Folding arm that carries one motor of a small quadcopter; 80 a year. Datum: hinge axis, x outward, z up, arm open; mm.

- Hinge: 3 pin in a bracket 21.5 wide inside. Two bushes, 5.07 outside and 4 long, have flanges 8 × 0.5.
- Motor: axis at x 93, foot at z −0.5; four M3 × 8 screws on a 16 circle into a foot 3 deep. Its 5.6 shaft retainer stays reachable.
- Opening spring round the pin: 12.2 across, 11.9 long; one leg presses outward at x 7.7.
- Stop: rubber face at z 6, x 4.8 to 9.8.
- Lock: a hook 3 thick at y 8. Its tooth, 3.2 wide, points at the axis from inboard, 20° below level. It rides at radius 15, drops to 13.5, and must hold the arm open and folded 99° down.
- Shell slot: 18 wide at x 11 to 14.
- Loads: 14 N up at the motor; opening blow about 7 N m, estimated.

Hinge, latch and motor seat must keep their places to each other, so the arm is one piece of 6061-T6, milled from the side, above, below and the inboard end. The end cut leaves the fork's gap the square corners that the spring's leg needs.

The fork is 20 mm wide with a 12 mm gap for the spring. Each 4 mm cheek holds a bush. One cheek grows into a latch sector of 15 mm radius, whose two flanks meet the tooth in the open and folded positions.

Past the fork the arm narrows to 16 mm for the shell slot, then to a beam 14 × 5.5 mm. A channel 10 × 4 mm lightens it from above. At the channel's inner end, 14 N × 59 mm gives 31 MPa. The opening blow, 7 N m at the hinge, leaves 7 × 59/93 = 4.4 N m there; this is estimated at 170 MPa, 0.6 of yield, and is to be tested.

The motor pad is 27 mm across, with a 7 mm hole under the shaft. Spot faces 0.5 mm deep leave 5 mm under the screw heads, so an M3 × 8 uses the foot's full 3 mm of thread.

The part in OpenSCAD (millimetres):

```openscad
// Arm.

$fn = 96;

HINGE_R = 44;
FOLD = 99;
ROTOR_R = 137;
ARM_L = ROTOR_R - HINGE_R;
ARM_W = 14;
ARM_TOP = -0.5;
KNUCKLE_R = 6;
PAD_D = 27;
ROOT_W = 16;
ROOT_L = 14;
FLARE_L = 25;
FORK_W = 20;
FORK_GAP = 12;
FORK_L = 7.2;
ARM_CORNER = 3.2;
CHANNEL_X = [29, 77];  // lightens the beam from above
CHANNEL_W = 10;
CHANNEL_DEPTH = 4;
SHAFT_HOLE_D = 7;
SPOT_D = 6;
SPOT_DEPTH = 0.5;
BUSH_D = 5;
WIRE_D = 1.1;
COIL_BORE = 10;
COIL_R = (COIL_BORE + WIRE_D) / 2;
LEG_MOVING = 7;
LEG_MOVING_AT = 15;
MOTOR_PCD = 16;
SECTOR_R = 15;
TOOTH_W = 3.2;
TOOTH_AT = 200;
LATCH_PLAY = 0.4;
CLEAR_3 = 3.4;  // clearance hole
eps = 0.01;

function polar(r, angle) = r * [cos(angle), sin(angle)];

function turned(x, y, angle) =
    [x * cos(angle) - y * sin(angle), x * sin(angle) + y * cos(angle)];

// [x, z] of a point u from the hinge toward the hook's tooth and v across, upward;
// with fold, where it lies on the arm when that is open.
function by_tooth(u, v, fold = 0) = turned(u, -v, TOOTH_AT + fold);

MOTOR_HOLES = [for (k = [0:3]) polar(MOTOR_PCD / 2, 45 + 90 * k)];
OPEN_FLANK = -TOOTH_W / 2 - LATCH_PLAY;

// Tip [x, z] of a spring leg that leaves the coil at that angle.
function leg_tip(at, length) = polar(COIL_R, at) + polar(length, at - 90);

// Rounds the inner corners.
module fillet_inner(r) {
    offset(r = -r) offset(delta = r) children();
}

// Outline given by its +y side, mirrored about the x axis.
module symmetric(side) {
    polygon(concat(
        [for (p = side) [p[0], -p[1]]],
        [for (i = [len(side) - 1:-1:0]) side[i]]
    ));
}

module arm_side() {
    low = -KNUCKLE_R;
    far = ARM_L + PAD_D;
    fillet_inner(6) {
        polygon([
            [0, low], [far, low], [far, ARM_TOP], [FLARE_L, ARM_TOP],
            [ROOT_L, KNUCKLE_R], [0, KNUCKLE_R]
        ]);
        circle(KNUCKLE_R);
    }
}

// the latch sector with the knuckle and root that it grows from
module sector_side() {
    fillet_inner(ARM_CORNER) {
        intersection() {
            polygon([
                by_tooth(3, OPEN_FLANK),
                by_tooth(2 * SECTOR_R, OPEN_FLANK),
                by_tooth(2 * SECTOR_R, TOOTH_W / 2, FOLD),
                by_tooth(3, TOOTH_W / 2, FOLD)
            ]);
            circle(SECTOR_R);
        }
        circle(KNUCKLE_R);
        translate([0, -KNUCKLE_R]) square([ROOT_L, 2 * KNUCKLE_R]);
    }
}

module arm_plan() {
    step = (FORK_W - ROOT_W) / 2;
    back = -SECTOR_R;
    blend = FORK_L + sqrt(pow(ARM_CORNER, 2) - pow(ARM_CORNER - step, 2));

    // fork
    difference() {
        symmetric([[back, FORK_W / 2], [FORK_L, FORK_W / 2], [blend, ROOT_W / 2]]);
        for (s = [-1, 1])
            translate([blend, s * (ROOT_W / 2 + ARM_CORNER)]) circle(ARM_CORNER);
    }

    // beam and motor pad
    fillet_inner(8) {
        fillet_inner(20)
            symmetric([
                [0, ROOT_W / 2], [ROOT_L + 3, ROOT_W / 2],
                [FLARE_L + 3, ARM_W / 2], [ARM_L, ARM_W / 2]
            ]);
        translate([ARM_L, 0]) circle(d = PAD_D);
    }
}

module channel_plan() {
    hull()
        for (x = [CHANNEL_X[0] + CHANNEL_W / 2, CHANNEL_X[1] - CHANNEL_W / 2])
            translate([x, 0]) circle(d = CHANNEL_W);
}

// the spring's leg presses on this wall
FORK_END = leg_tip(LEG_MOVING_AT, LEG_MOVING)[0] + polar(WIRE_D / 2, LEG_MOVING_AT)[0];

difference() {
    intersection() {
        union() {
            rotate([90, 0, 0])
                linear_extrude(2 * PAD_D, center = true) arm_side();
            // the sector stands on the +y cheek of the fork only
            rotate([90, 0, 0]) translate([0, 0, -FORK_W])
                linear_extrude(FORK_W) sector_side();
        }
        linear_extrude(4 * SECTOR_R, center = true) arm_plan();
    }

    // fork gap
    translate([FORK_END - 2 * SECTOR_R, -FORK_GAP / 2, -SECTOR_R - eps])
        cube([2 * SECTOR_R, FORK_GAP, 2 * SECTOR_R + 2 * eps]);

    translate([0, 0, ARM_TOP - CHANNEL_DEPTH])
        linear_extrude(CHANNEL_DEPTH + eps) channel_plan();

    // countersunk bush holes
    rotate([90, 0, 0])
        cylinder(d = BUSH_D, h = FORK_W + 2 * eps, center = true);
    sink = BUSH_D / 2 + 0.3;
    for (s = [1, -1])
        rotate([-s * 90, 0, 0]) translate([0, 0, FORK_W / 2 - sink])
            cylinder(h = sink + eps, r1 = 0, r2 = sink + eps);

    // motor shaft
    translate([ARM_L, 0, -KNUCKLE_R - eps])
        cylinder(d = SHAFT_HOLE_D, h = KNUCKLE_R + ARM_TOP + 2 * eps);

    // spot faces let the screws engage the whole motor foot
    for (p = MOTOR_HOLES)
        translate([ARM_L + p[0], p[1], -KNUCKLE_R - eps]) {
            cylinder(d = CLEAR_3, h = KNUCKLE_R + ARM_TOP + 2 * eps);
            cylinder(d = SPOT_D, h = SPOT_DEPTH + eps);
        }
}
```
